On the drone's landing gear a horizontal brace ties each pair of legs. We want a joint in two halves that closes round both tubes after the legs are mounted; you design one half, and its partner is the mirrored hand.

Datum: where the two axes cross. The leg is a 22 mm tube that runs through, 10° off square to the brace. The brace is a 16 mm tube that starts 16 mm from the datum. Both lie in the joint's parting plane. M4 bolts pass square to that plane, through the leg at the datum and through the brace at 34 mm. They are 35 and 30 mm long, with lock nuts.

A hard landing pulls the brace with about 210 N. Mud, rain and chemicals reach it. Quantity: 40,000 a year.

Splitting the joint along the tubes lets it close round a leg that is already bolted to the body. It also leaves each half open, so it moulds without side cores. PA6-GF30 suits the load: 210 N on an M4 bolt through two walls, each 3.5 mm thick at the bolt, is about 7.5 MPa.

The leg's trough is 38 mm long with 3 mm walls and is turned 10° to suit the leg. The brace's trough reaches 44 mm from the datum, so it holds 28 mm of tube.

The half stops 0.4 mm short of the parting plane. The bolts therefore clamp the tubes before the two halves can touch. Bosses 10 mm across give the bolt heads and nuts flat seats on the round outside: 14.5 mm from the plane at the leg and 11.5 mm at the brace. The 4.5 mm bolt holes have a slight taper and are moulded, so nothing is drilled.

The model, in CadQuery:

```python
"""Brace tee B."""

import cadquery as cq

DRAFT = 1
LEG_LEAN = 10
LEG_D = 22
BRACE_D = 16
TEE_BOLT = 34

TEE_WALL, TEE_GAP, TEE_CROTCH = 3, 0.4, 5


def tee_barrels(run, branch, half, length, skew):
    r = run / 2 + TEE_WALL
    through = (
        cq.Workplane("XZ")
        .polyline([(-half, 0), (-half, r - 1), (2 - half, r), (half - 2, r), (half, r - 1), (half, 0)])
        .close()
        .revolve(360, (0, 0, 0), (1, 0, 0))
        .rotate((0, 0, 0), (0, 1, 0), skew)
    )
    r = branch / 2 + TEE_WALL - 0.3
    side = (
        cq.Workplane("XZ")
        .polyline([(0, 0), (r, 0), (r, length - 2), (r - 0.8, length), (0, length)])
        .close()
        .revolve(360, (0, 0, 0), (0, 1, 0))
    )
    return through.union(side)


def bolt_seat(tube):
    return tube / 2 + TEE_WALL + 0.5


def tee_half(run, branch, half, length, skew):
    """The +y half of a split tee: a through tube along x, turned by skew, and a branch along z. Two cross bolts draw the halves shut."""
    part = tee_barrels(run, branch, half, length, skew)
    for z, tube in ((0, run), (TEE_BOLT, branch)):
        part = part.union(cq.Workplane("ZX").center(z, 0).circle(11 / 2).extrude(bolt_seat(tube), taper=2))
    part = part.intersect(
        cq.Workplane("ZX").workplane(offset=TEE_GAP).rect(4 * length, 4 * length).extrude(length)
    )

    run_bore = (
        cq.Workplane("ZY")
        .circle(run / 2)
        .extrude(half, both=True)
        .rotate((0, 0, 0), (0, 1, 0), skew)
    )
    branch_bore = cq.Workplane("XY").workplane(offset=TEE_CROTCH).circle(branch / 2).extrude(length - TEE_CROTCH)
    part = part.cut(run_bore).cut(branch_bore)
    for z in (0, TEE_BOLT):
        part = part.cut(cq.Workplane("ZX").center(z, 0).circle(4.5 / 2).extrude(20, taper=-DRAFT / 2))
    return part


BRACE_TEE = (LEG_D, BRACE_D, 19, 44)


def make_brace_tee_a():
    return tee_half(*BRACE_TEE, LEG_LEAN)


result = make_brace_tee_a().mirror("YZ")
```
